Needed: the piece that carries a robot's camera head under its pan shaft and fills the round opening in the belly. Datum: the shaft's flange face and axis, z up, in mm.

- Shaft flange: 60 across, its edge chamfered by 0.8, with four M4 threads on a 49 circle at 45°.
- Below, two arms carry the head. Each has a 4 mm dowel, at (48, 7) and (−48, −7), and two M5 screws from below, at (±81, ±14).
- A 4 mm cable leaves the shaft's centre and must turn down at x −71. Its 10 mm connector passes through too.
- The belly's opening is 206 across and stands still. The chassis is 6 above the flange face, and its screw heads hang down to 2.7 above it, 50 from the axis.
- Load: 4 kg, centred about 110 below, braked at 7 m/s².
- Dripping water. 40 a year.

The load is small: 4 × 7 × 0.11 = 3.1 N m in braking. Threads and the cable set the thickness instead. At 7 mm the M5 threads are 1.4 diameters long.

The disc is 200 mm across, so it turns in the opening with 3 mm all round. It starts as a laser-cut 6061 blank, and is faced and milled from above. The metal is left bare, since 6061 stands dripping water.

A recess 1 mm deep takes the shaft's flange, but doesn't centre it closely: the recess's straight wall is 0.5 mm high, and the flange's chamfer 0.8 mm, which leaves 0.3 mm of play each way. The countersunk screws set the disc's place within that, and at least 2.7 mm stays free in the opening. A groove 5.2 mm deep runs from the middle outward, so 4.2 mm remains below the flange for the 4 mm cable, and 1.8 mm of metal under it. The groove ends in a slot 12 mm wide, which lets the 10 mm connector through.

Countersunk holes from below take the M4 screws. The two dowel holes lie off the centre line, on opposite sides.

CAD program (CadQuery, mm):

```python
"""Neck disc. The shaft's flange face is at z = 69."""

import cadquery as cq

CORE_CLEAR = {4: 4.5}
COUNTERSINK = {4: 9.1}  # across, for ISO 10642
LEAD_IN = 0.5  # chamfer of a milled seat

PAN_FLANGE_D = 60
PAN_FLANGE_PCD = 49
DISC_D, DISC_Z, DISC_RECESS = 200, (63, 70), 1
YOKE_X = 43
YOKE_T = 10
YOKE_MID = YOKE_X + YOKE_T / 2
YOKE_DOWEL_Y = 7
YOKE_SCREW_X, YOKE_SCREW_Y = 81, 14
DISC_GROOVE, DISC_GROOVE_DEEP, DISC_SLOT = (-72, 5, 6), 5.2, (-79, -57, 12)  # the cable's way: from x, to x, width

top = cq.Workplane("XY", origin=(0, 0, DISC_Z[1]))
underside = cq.Workplane(cq.Plane(origin=(0, 0, DISC_Z[0]), xDir=(1, 0, 0), normal=(0, 0, -1)))

# disc with the flange's seat
disc = (
    cq.Workplane("XY", origin=(0, 0, DISC_Z[0]))
    .circle(DISC_D / 2)
    .extrude(DISC_Z[1] - DISC_Z[0])
    .copyWorkplane(top)
    .circle((PAN_FLANGE_D + 0.05) / 2)
    .cutBlind(-DISC_RECESS)
    .faces(">Z")
    .edges(cq.selectors.RadiusNthSelector(0))
    .chamfer(LEAD_IN)
)

# the cable's way
x0, x1, width = DISC_GROOVE
disc = (
    disc.copyWorkplane(top)
    .pushPoints([((x0 + x1) / 2, 0)])
    .slot2D(x1 - x0, width)
    .cutBlind(-DISC_GROOVE_DEEP)
)
x0, x1, width = DISC_SLOT
disc = (
    disc.copyWorkplane(top)
    .pushPoints([((x0 + x1) / 2, 0)])
    .slot2D(x1 - x0, width)
    .cutBlind(DISC_Z[0] - DISC_Z[1])
)

# flange screws, yoke dowels and yoke screws
disc = (
    disc.copyWorkplane(underside)
    .polarArray(PAN_FLANGE_PCD / 2, 45, 360, 4)
    .cskHole(CORE_CLEAR[4], COUNTERSINK[4], 90)
    .copyWorkplane(top)
    .pushPoints([(s * YOKE_MID, s * YOKE_DOWEL_Y) for s in (1, -1)])
    .hole(4)
    .copyWorkplane(top)
    .rarray(2 * YOKE_SCREW_X, 2 * YOKE_SCREW_Y, 2, 2)
    .hole(5)
)

result = disc
```
